A robot's bracket holds an electric screwdriver in a half-round saddle, and this part closes the other half. Use the screwdriver's axis as datum.

The body is a plain 36 mm cylinder. The saddle is 24 mm wide along the tool, and its two flat faces lie 0.5 mm below the axis. In them are two M5 threads, 12 mm deep, 24.5 mm either side of the axis. The screwdriver must come out for service with an ordinary hex key.

While driving, the tool tries to turn in its clamp with 3 N m. It must neither slip nor have its housing crushed locally. Operators' hands come close. One per arm, 4,000 a year.

Slipping sets the grip. With friction of 0.15 on both halves, 3 N m needs 3,000 / (2 × 0.15 × 18) = 560 N of squeeze, or 280 N from each screw. Two M5 screws give that with little effort, so they needn't be tightened hard on the tool's housing.

The cap is a half ring with a 36 mm bore and a 7 mm wall, as wide as the saddle so that the pressure is spread over 24 mm. Its faces also stop 0.5 mm from the axis. That leaves a 1 mm gap, and the screws always pull on the tool.

Two ears, 62 mm over both, take the screws. Flat seats 9.5 mm across are cut 7 mm above the axis, so an M5 x 16 screw gets 8.5 mm of thread. Fillets of 5.5 mm join ears and ring.

It is milled from square 6061-T6 bar: the outline is the same all through, so one profile cut makes most of it, and a corner-rounding cutter then follows it on both end faces. Tumbling takes off the burrs before the powder coat. The bore and the screws' seats are masked from it: a coat of 0.08 mm would narrow the bore to 35.84 mm, and the cap would then pinch the 36 mm body at its two lips.

Square outer edges wouldn't be fit for hands, and tumbling only blunts them. So the upper edges of the ears' ends are rounded by 2 mm, and the outer edges of both end faces and the lower edges of the ears' ends by 1 mm. The bore's edges stay square, for the tool covers them.

The model, in build123d:

```python
"""Tool clamp cap. The screwdriver's axis is z, and above it is +y; the origin is midway along the cap."""

from types import SimpleNamespace as Sizes
from build123d import *

CLEARANCE = {2: 2.2, 3: 3.4, 4: 4.5, 5: 5.5, 6: 6.6, 8: 9}
BRACKET = Sizes(t=8, pilot=3, reach=66, height=24, ears=62, screw_y=24.5, thread=12, gap=1, cap_r=25, cap_t=8)
DRIVER = Sizes(r=18, top=26, red=-84, grip=-186, nose=-198, tip=-246, plug=78, boot=134)  # r is the tool's radius; the rest lie along the tool, from the clamp's middle
DOWN = (Align.CENTER, Align.CENTER, Align.MAX)


def drill(d, depth):
    Cylinder(d / 2, depth, align=DOWN, mode=Mode.SUBTRACT)


CAP_SPOT = 9.5
EDGE_ROUND = 1  # of outer edges that a hand meets


def cap_outline():
    with BuildSketch() as outline:
        Circle(BRACKET.cap_r)
        Rectangle(BRACKET.ears, 2 * BRACKET.cap_t)
        fillet(outline.vertices().filter_by(lambda v: abs(v.X) < BRACKET.cap_r and abs(v.Y) > 1), 5.5)
        fillet(outline.vertices().filter_by(lambda v: abs(v.X) > BRACKET.ears / 2 - 0.1), 2)
        Circle(DRIVER.r, mode=Mode.SUBTRACT)
        split(bisect_by=Plane.ZX.offset(BRACKET.gap / 2))
    return outline.sketch


def meets_hand(edge):
    """True of the end faces' edges, save the bore's, and of the lower edges of the ears' ends."""
    middle = edge @ 0.5
    if abs(middle.Z) > BRACKET.height / 2 - 0.1:
        return abs(middle.Y - DRIVER.r) > 0.1
    return abs(middle.X) > BRACKET.ears / 2 - 0.1 and middle.Y < 1


with BuildPart() as cap:
    extrude(cap_outline(), BRACKET.height / 2, both=True)
    fillet(cap.edges().filter_by(meets_hand), EDGE_ROUND)
    with Locations(Plane.XZ):
        with Locations((BRACKET.screw_y, 0), (-BRACKET.screw_y, 0)):
            drill(CLEARANCE[5], BRACKET.cap_r)
            with Locations((0, 0, 1 - BRACKET.cap_t)):
                drill(CAP_SPOT, BRACKET.cap_r)

result = cap.part
```
